Between the shoulder and elbow of a spraying robot's arm runs this straight link. Each of the two castings has a socket 88 mm in diameter and 20 mm deep, and their mouths face each other 404 mm apart. Eight countersunk M5 screws come radially through each socket wall, 10 mm behind the mouth. The link bends under up to 330 N m at the shoulder. The wrist is about 0.8 m from the link's middle and should sink no more than 2 mm from this link's bending. A 7 mm cable runs inside. The sockets are 104 mm outside, and the link shouldn't be thicker. It is painted and gets overspray. One per robot, 100 a year.

Sag at the wrist sets the section. I take aluminium 6061-T6 tube, 92 mm outside and 78 inside. At 330 N m along its whole length it bends by 330,000 x 404 / (69,000 x 1.7 million) = 0.0011 rad, about 1 mm at the wrist.

The ends are turned to spigots of 87.9 mm, which slide into the 88 mm sockets with 0.1 mm of play. A coat of paint 0.06 mm thick would add 0.12 mm to their diameter and use up that play, so the spigots, with their threads and the shoulder faces, are masked before painting. The step up to 92 mm forms a shoulder at each mouth. The two shoulders, 404 mm apart, set the link's length, so the spigots are 19.5 mm long and stop short of the socket floors.

About 5 mm of wall remains at the spigots. That takes a full M5 thread for the eight radial screws at each end and needs no nuts inside. Even with these holes, bending there stays near 15 MPa. The wide bore leaves the cable clear of the screw tips.

CAD program (build123d, mm):

```python
"""Upper tube."""

import math
from dataclasses import dataclass
from build123d import *

UPPER_ARM, UPPER_ARM_D, UPPER_ARM_BORE = 580, 92, 78
RING_SCREWS = 8
SLIP = 0.05


@dataclass(frozen=True)
class Socket:
    """A bore that takes a spigot, and the ring of countersunk screws through its wall."""

    outer: float
    d: float
    depth: float
    screw: int
    length: int
    used: range = range(RING_SCREWS)


@dataclass(frozen=True)
class Size:
    """One size of arm joint."""

    name: str
    ratio: int
    barrel: float
    wall: float
    cap_h: float
    gear: float
    gear_l: float
    spline: float
    spline_t: float
    wave: float
    fixed_pcd: float
    out_pcd: float
    screw: int
    fixed_screw_l: int
    out_screw_l: int
    seal_w: float
    socket: Socket
    bearing: tuple
    shaft_bore: float
    tube: float
    stator: float
    stack: float
    rotor: float
    drum: float
    can: float
    can_flange: float
    brake: float
    brake_l: float
    lead: float
    lead_hole: tuple
    inner_seal: tuple
    board: tuple
    cap_angles: range = range(0, 360, 90)

    spline_z = property(lambda s: s.seal_w + 1)
    race_z = property(lambda s: s.spline_z + s.spline_t)
    hub_z = property(lambda s: (s.spline_z + 2, s.race_z + 8))
    can_z = property(lambda s: s.spline_z + s.gear_l)
    bearing_z = property(lambda s: s.can_z + 1.5)
    seat_z = property(lambda s: s.can_z + s.can_flange)
    wall_z = property(lambda s: s.bearing_z + s.bearing[2])
    stator_z = property(lambda s: s.wall_z + 3)
    plate_z = property(lambda s: s.stator_z + s.stack + 2)
    brake_z = property(lambda s: s.plate_z + s.bearing[2] + 1.5)
    encoder_z = property(lambda s: s.brake_z + s.brake_l + 1.5)
    reader_z = property(lambda s: s.encoder_z + 6.5)
    board_z = property(lambda s: s.reader_z + 6.6)
    head_z = property(lambda s: s.race_z + 2 * s.screw + (s.screw < 5) * (5 - s.screw) - s.out_screw_l)
    can_pcd = property(lambda s: (s.can + s.stator) / 2)
    brake_pcd = property(lambda s: s.brake - 7)
    cap_pcd = property(lambda s: s.barrel - 2 * s.wall - 5)
    cap_screws = property(lambda s: circle_of(s.cap_pcd, len(s.cap_angles), s.cap_angles[0]))
    web_z = property(lambda s: -7)
    pocket_z = property(lambda s: s.spline_z - s.inner_seal[1])
    spigot = property(lambda s: s.out_pcd - 1.8 * s.screw)
    tube_end = property(lambda s: s.tube - 1)
    collar = property(lambda s: s.bearing[0] + 2.6)
    groove = property(lambda s: (CIRCLIP[s.bearing[0]][0], s.hub_z[0] - CIRCLIP[s.bearing[0]][1] - 0.1, s.hub_z[0]))


@dataclass(frozen=True)
class Housing:
    """A cast T: a barrel along z and a branch along x that ends in a socket."""

    size: Size
    length: float
    branch_z: float
    branch_x: float
    socket: Socket
    blend: float


LARGE_BOARD = (90, 81, 16)
LARGE = Size("Large", ratio=120, barrel=150, wall=5, cap_h=13, gear=142, gear_l=42, spline=110, spline_t=14, wave=82, fixed_pcd=132, out_pcd=100, screw=5, fixed_screw_l=45, out_screw_l=30,
             seal_w=7, socket=Socket(140, 125, 16, 5, 16), bearing=(25, 37, 7), shaft_bore=19, tube=17, stator=94, stack=44, rotor=58, drum=40, can=106, can_flange=8, brake=72, brake_l=22, lead=4.5,
             lead_hole=(41, 7), inner_seal=(32, 4), board=LARGE_BOARD, cap_angles=range(30, 360, 60))
MEDIUM = Size("Medium", ratio=100, barrel=116, wall=4, cap_h=14, gear=110, gear_l=34, spline=85, spline_t=10, wave=62, fixed_pcd=102, out_pcd=77, screw=4, fixed_screw_l=40, out_screw_l=25,
              seal_w=6, socket=Socket(116, 95, 14, 5, 20, range(1, RING_SCREWS - 1)), bearing=(20, 32, 7), shaft_bore=15.5, tube=14, stator=76, stack=30, rotor=46, drum=32, can=88, can_flange=8, brake=64, brake_l=20, lead=4,
              lead_hole=(34.5, 5), inner_seal=(26, 4), board=LARGE_BOARD)
UPPER_SOCKET = Socket(104, 88, 20, 5, 16)
SHOULDER = Housing(LARGE, 170, 98, 97, UPPER_SOCKET, 12)
ELBOW = Housing(MEDIUM, 142, 84, 79, UPPER_SOCKET, 10)
UPPER_TUBE_L = UPPER_ARM - SHOULDER.branch_x - ELBOW.branch_x
CIRCLIP = {17: (16.2, 1, 2.3), 20: (19, 1.2, 2.6), 25: (23.9, 1.2, 3)}  # DIN 471 by shaft: groove, thickness, width
CUT = Mode.SUBTRACT
FLAT = Plane.XY


def circle_of(pcd, count, start=0):
    return [(pcd / 2 * math.cos(a), pcd / 2 * math.sin(a)) for a in (math.radians(start + 360 * k / count) for k in range(count))]


def boss(d, low, high, points=((0, 0),), plane=FLAT, mode=Mode.ADD):
    with Locations(*[plane.location * Pos(u, v, (low + high) / 2) for u, v in points]):
        Cylinder(d / 2, abs(high - low), mode=mode)


def bore(d, low, high, points=((0, 0),), plane=FLAT):
    boss(d, low, high, points, plane, CUT)


def outline(points, radius=0):
    with BuildSketch() as sketch:
        Polygon(*points, align=None)
        if radius:
            fillet(sketch.vertices(), radius)
    return sketch.sketch


def turn(profile, mode=Mode.ADD, plane=FLAT):
    """Revolves (radius, height) points about the plane's normal."""
    revolve(plane.location * (Plane.XZ * outline(profile)), Axis(plane.origin, plane.z_dir), mode=mode)


def radial_planes(z, count=RING_SCREWS):
    """Planes round the z axis at that height, each looking outward."""
    return [Plane((0, 0, z), (0, 0, 1), (u, v, 0)) for u, v in circle_of(2, count, 180 / count)]


d = UPPER_ARM_D
inside = UPPER_ARM_BORE
length = UPPER_TUBE_L
near = SHOULDER.socket
far = ELBOW.socket

a, b, r = 0.5 - near.depth, length + far.depth - 0.5, near.d / 2 - SLIP
with BuildPart() as part:
    turn([(inside / 2, a), (r - 0.5, a), (r, a + 0.5), (r, 0), (d / 2, 0), (d / 2, length), (r, length), (r, b - 0.5), (r - 0.5, b), (inside / 2, b)])
    for plane in radial_planes(-near.depth / 2) + radial_planes(length + far.depth / 2):
        bore(near.screw, inside / 2 - 1, d / 2, plane=plane)

result = part.part
```
